The frame of a rail trolley has a bar along the top of each side. It joins the front post to the rear upright and carries the handle's fittings.

Distances run from the bar's front end, which is flush with the front post.
- Two 30 × 30 mm posts meet it from below, centred at 15 and 615 mm. The rear end is flush too.
- A 30 × 30 mm crossbar meets its inner side at 340 mm.
- Each of these brings an M8 button-head screw in its end, turned with a 5 mm key.
- On top stand a handle post at 615 mm, a stay's foot at 340 mm and a hook at 367 mm. The last two are set during assembly.
- Worst load: 600 N vertical at 340 mm, from a stalled lift.
- Outdoors, in rain. 40 a year.

Fittings that are placed during assembly call for lengthwise grooves, so this is a 630 mm length of 30 × 30 mm T-slot bar in 6063-T6. The neighbours' screw heads slide into its grooves, and it needs no threads of its own.

Once inside, those heads can only be reached through the bar. Three 6.5 mm cross holes let the 5 mm key pass: vertical ones at 15 and 615 mm for the posts, and a horizontal one at 340 mm for the crossbar.

Between posts 600 mm apart, 600 N gives 600 × 325 × 275 / 600 = 89 N m. If the grooved section keeps only a third of a solid square's 4,500 mm³, that is 60 MPa, which 6063-T6 carries easily.

The bar is sawn to length and drilled in a jig, so both sides of the frame match.

The part in CadQuery (millimetres):

```python
"""Upper rail, drawn standing: z counts from its front end, and y is vertical once it lies on the posts."""

import cadquery as cq

BAR, HALF, LIP = 30, 15, 2
KEY_HOLE = 6.5
UPRIGHT_Y = 600
TOP_BAR_Y = 325

length = UPRIGHT_Y + BAR
mouth, room, knee, floor, core, radius = 4.1, 8.25, 9.65, 4.6, 6, 2

# Bar with its round voids
piece = (
    cq.Workplane("XY")
    .box(BAR, BAR, length, centered=(True, True, False))
    .edges("|Z")
    .fillet(radius)
    .faces(">Z")
    .workplane()
    .hole(6.8)
    .faces(">Z")
    .workplane()
    .rect(2 * 11.6, 2 * 11.6, forConstruction=True)
    .vertices()
    .hole(4.2)
)

# T-slots
slot = [(HALF, mouth), (HALF - LIP, mouth), (HALF - LIP, room), (knee, room), (core, floor)]
groove = (
    cq.Workplane("XY")
    .polyline([(u, -v) for u, v in slot] + slot[::-1])
    .close()
    .extrude(length)
)
for angle in (0, 90, 180, 270):
    piece = piece.cut(groove.rotate((0, 0, 0), (0, 0, 1), angle))

# Key holes
along_y = (
    cq.Workplane("XZ")
    .pushPoints([(0, HALF), (0, UPRIGHT_Y + HALF)])
    .circle(KEY_HOLE / 2)
    .extrude(BAR, both=True)
)
along_x = (
    cq.Workplane("YZ")
    .pushPoints([(0, TOP_BAR_Y + HALF)])
    .circle(KEY_HOLE / 2)
    .extrude(BAR, both=True)
)

result = piece.cut(along_y).cut(along_x)
```
